- Joins the winding knob of a clockwork toy to the hub that winds its spring.
- All positions lie along the axis, x in mm from the toy's middle, positive toward its left.
- Knob, acetal: 1.92 mm bore, mouth at x −26.6, 7 mm deep.
- Bearings: 2.1 mm holes in plastic walls, x −7.1 to −5.75 and 5.9 to 7.1.
- Hub, acetal: 2.32 mm bore from x −1.6 to 0.5, with a 0.15 mm lead-in; a 3.35 mm recess from there to x 1.1; free bore of 2.15 mm down to x −5.6. The shaft enters it from the left.
- A gear turns freely on the shaft from x 1.25 to 5.75, in a 2.08 mm bore.
- Loads: 20 N mm of winding torque, and a 50 N pull on the knob that must reach the hub.
- Indoor use, 100,000 a year.

Torque is no trouble for a 2 mm steel shaft: 16 × 20 / (π × 2³) = 13 MPa. The pull matters more, as a plain press fit in acetal would creep and let go. So the shaft has a 3.2 mm flange, 0.6 mm thick, that sits in the hub's recess. It presses on the ledge with 50 N over about 2.7 mm², or 19 MPa.

The knob is acetal too and has no such ledge, so its knurled press alone must hold the 50 N. Over 6.4 mm of grip and at a friction of 0.2, that takes 50 / (0.2 × π × 2 × 6.4) = 6 MPa of pressure left after creep. This is unproven: knobs at the loose end of the fit must be aged and pulled to 50 N before the shaft is released.

Beside the flange is a 2.4 mm seat for the hub. It is larger than the shaft, so the shaft's long end slides through the hub before the press begins.

Seat and flange are upset from 2 mm wire, which at this volume beats turning a 3.2 mm bar down over 40 mm. The seat and the knob's end are knurled to carry torque, while the bearing lengths stay smooth. Both ends are chamfered by 0.3 mm.

CAD program (CadQuery, mm):

```python
"""Winding shaft. Its z is the toy's x, from the same origin. Knurled under the knob and the ratchet hub."""

import cadquery as cq

LEAD_IN = 0.3
CASE_X = 7.1
SHAFT_D = 2
SHAFT_END = -33.6
SEAT_D, FLANGE_D, SEAT_X = 2.4, 3.2, (-1.4, 0.5)  # the hub's knurled seat on the winding shaft, and the flange that takes a pull on the knob
PAWL_X = (-0.3, 1.1)


def wire_profile(d, z0, z1, tip, upset):
    """The corners (r, z) of a shaft with pointed ends, and those of the part that is upset on it."""
    r = d / 2
    return [(0, z0), (r - tip, z0), (r, z0 + tip), (r, upset[0][1]), *upset, (r, upset[-1][1]), (r, z1 - tip), (r - tip, z1), (0, z1)]


WINDING_PROFILE = wire_profile(SHAFT_D, SHAFT_END, CASE_X, LEAD_IN, [
    (SEAT_D / 2 - 0.1, SEAT_X[0]), (SEAT_D / 2, SEAT_X[0] + 0.2), (SEAT_D / 2, SEAT_X[1]), (FLANGE_D / 2, SEAT_X[1]), (FLANGE_D / 2, PAWL_X[1])])

result = cq.Workplane("XZ").polyline(WINDING_PROFILE).close().revolve(360, (0, 0, 0), (0, 1, 0))
```
